When a child holds a toy robot's limb, the drive has to click over instead of breaking its gears. This part is the half of that clutch which turns with the shaft. Heights are along the shaft from the clip that it rests on.

The shaft is a hexagon, 4.0 mm across flats, from 0 to 6.7 mm, and round, 4.6 mm, beyond. The clip is an E-clip 7 mm across. An acetal gear turns freely on the round part, its flat face at 7.3 mm. Between radii 3.2 and 5.0 mm that face is free for whatever has to match yours. A spring presses it towards you with 11 N and adds 3.6 N for each millimetre that it lifts; it can lift by about 1 mm.

The clutch should slip at about 0.12 N m, in either direction. There is free room to 8.5 mm radius. Greased; 200,000 a year.

The slip torque comes from the spring, the tooth radius and the flank angle, and only the angle is free. At 4.1 mm mean radius and friction of 0.2, flanks of 55° turn 11 N into 0.10 N m. At full lift, with 14 N, they give 0.13 N m. Both flanks are alike, so it slips equally both ways.

Six radial teeth, 0.8 mm high, stay within the gear's permitted lift and click six times a turn. They stand on a disc 11 mm across and 1.8 mm thick.

Behind it a hub about 7.7 mm across fills the length to the clip, 6.5 mm in all. That gives the hexagon a long grip, and the clip a broad face that takes the spring's thrust. The hexagonal hole is 4.1 mm across flats, so the part slips on by hand, with a lead-in at its toothed end.

PA6 is tough and runs against the acetal gear. It is moulded with the hub in one half of the tool and the teeth in the other.

The model, in CadQuery:

```python
"""Clutch dog. It slips over the shaft's hexagon, and the spring holds it against the E-clip.

z = 0 is the disc's face that the teeth stand on; the clip is at z = -6.5.
"""

import math
import cadquery as cq

LEAD_IN = 0.3
SHAFT_AF = 4
DOG_R, DOG_L, DOG_TEETH, DOG_RISE, DOG_FLANK = 5.5, 6.5, 6, 0.8, 55


def hex_bore(across, depth):
    """A hexagonal hole down the z axis from z = 0, with a lead-in at its mouth."""
    bore = cq.Workplane("XY").polygon(6, 2 * across / math.sqrt(3)).extrude(-depth)
    lead_in = (
        cq.Workplane("XY", origin=(0, 0, -LEAD_IN))
        .polygon(6, 2 * across / math.sqrt(3))
        .workplane(offset=LEAD_IN)
        .polygon(6, 2 * (across + 2 * LEAD_IN) / math.sqrt(3))
        .loft(ruled=True)
    )
    return bore.union(lead_in)


def tooth_profile(radius):
    slope = DOG_RISE / 2 / math.tan(math.radians(DOG_FLANK))
    half = radius * math.tan(math.radians(90 / DOG_TEETH - 1))
    return [(-half - slope, 0), (half + slope, 0), (half - slope, DOG_RISE), (slope - half, DOG_RISE)]


inner, outer = 3.2, DOG_R - 0.5
tooth = (
    cq.Workplane("YZ", origin=(inner, 0, 0))
    .polyline(tooth_profile(inner)).close()
    .workplane(offset=outer - inner)
    .polyline(tooth_profile(outer)).close()
    .loft(ruled=True)
)

dog = (
    cq.Workplane("XZ")
    .polyline([(0, -DOG_L), (3.8, -DOG_L), (3.9, -1.8), (DOG_R, -1.8), (DOG_R, 0), (0, 0)])
    .close()
    .revolve(360, (0, 0), (0, 1))
)
for k in range(DOG_TEETH):
    dog = dog.union(tooth.rotate((0, 0, 0), (0, 0, 1), (180 + 360 * k) / DOG_TEETH))

result = dog.cut(hex_bore(SHAFT_AF + 0.1, DOG_L))
```
